Needed: the rail that ties a dresser's two rear posts together at the bottom, 500 a year. Coordinates in mm are x from the middle, y from the case front and z from the floor.

- Posts: inner faces at x = -799.5 and 799.5, each with 8 mm dowels at y = 425 and 461, z = 169.
- A partition stands on it at z = 179, with a dowel at x = 0, y = 443. A separate foot takes the partition's load.
- Two 6 thick dust covers and a bearer's 6 thick tongue enter from the front at z = 166 to 172, as far as y = 415.5.
- The 6 thick back lies against it at y = 478, held by 3 mm screws at x = ±150 and ±720.
- Two wall straps are parked here for delivery, at x = -406 and 406, by 4.8 x 50 screws that go 41.5 deep.
- Its underside is level with the side panels at z = 159. A panel between the rear legs is glued to it there, from y = 466 back.
- Pushing the dresser puts about 200 N sideways on each rear foot.

The job is a long tie with good screw and dowel holding, so I use straight ash, planed to 70 x 20 mm, cut to 1,599 mm, bored in a jig and painted.

The 20 mm thickness fills the height between the sides' lower edge and the partition, and leaves 6 mm of wood above and below each end dowel. Those holes are 24 mm deep, because the dowels go only 12 mm into the thin posts.

One groove along the front edge, 8 mm deep and 6.2 mm high, takes both dust covers and the bearer's tongue. It runs right through, which makes it a single pass.

The rear edge has four pilots for the back's screws, and two that are 42 mm deep for the parked wall screws. The 70 mm width takes those with wood to spare.

The model, in OpenSCAD:

```openscad
// Bottom rear rail.

$fn = 96;

WIDTH = 1645;
DEPTH = 495;
OVERHANG = 5;
BOARD = 18;  // stock thicknesses
PLY = 6;
CLEAR = 159;  // under the rails and the sides
RAIL_T = 20;
RAIL_W = 70;  // rear rails
GROOVE = 8;  // depth and play of the grooves
FIT = 0.2;
HALF = WIDTH / 2 - OVERHANG;
CASE_D = DEPTH - OVERHANG;
INSIDE = HALF - BOARD;
SILL = CLEAR + RAIL_T;
BACK_Y = CASE_D - 2 * PLY;
COVER_Z = CLEAR + (RAIL_T - PLY) / 2;
REAR_RAIL_Y = BACK_Y - RAIL_W;
DOWEL_D = 8;
SHALLOW = 12;
DEEP = 24;
REAR_RAIL_YS = [REAR_RAIL_Y + 17, BACK_Y - 17];
LOW_Z = CLEAR + RAIL_T / 2;
REAR_LINE = BACK_Y - RAIL_W / 2;
BACK_SCREW_XS = [-720, -150, 150, 720];
STRAP_XS = [-406, 406];
PILOT_3 = 2;  // pilot holes for 3 and 4.8 mm screws
PILOT_4_8 = 3.5;

CENTRE = [0, REAR_LINE, LOW_Z];
eps = 0.01;

// hole down from the origin, open at the top
module hole(d, depth) {
    translate([0, 0, -depth])
        cylinder(d = d, h = depth + eps);
}

module groove() {
    translate([-INSIDE - eps, REAR_RAIL_Y - eps, COVER_Z])
        cube([2 * (INSIDE + eps), GROOVE + eps, PLY + FIT]);
}

module back_holes(xs, d, depth) {
    for (x = xs)
        translate([x, BACK_Y, LOW_Z])
            rotate([-90, 0, 0])
                hole(d, depth);
}

difference() {
    translate(CENTRE)
        cube([2 * INSIDE, RAIL_W, RAIL_T], center = true);

    // two dowel holes in each end
    for (end = [0, 1], y = REAR_RAIL_YS)
        mirror([end, 0, 0])
            translate([INSIDE, y, LOW_Z])
                rotate([0, 90, 0])
                    hole(DOWEL_D, DEEP);

    groove();

    translate([0, REAR_LINE, SILL])
        hole(DOWEL_D, SHALLOW);

    back_holes(BACK_SCREW_XS, PILOT_3, 16);
    back_holes(STRAP_XS, PILOT_4_8, 42);
}
```
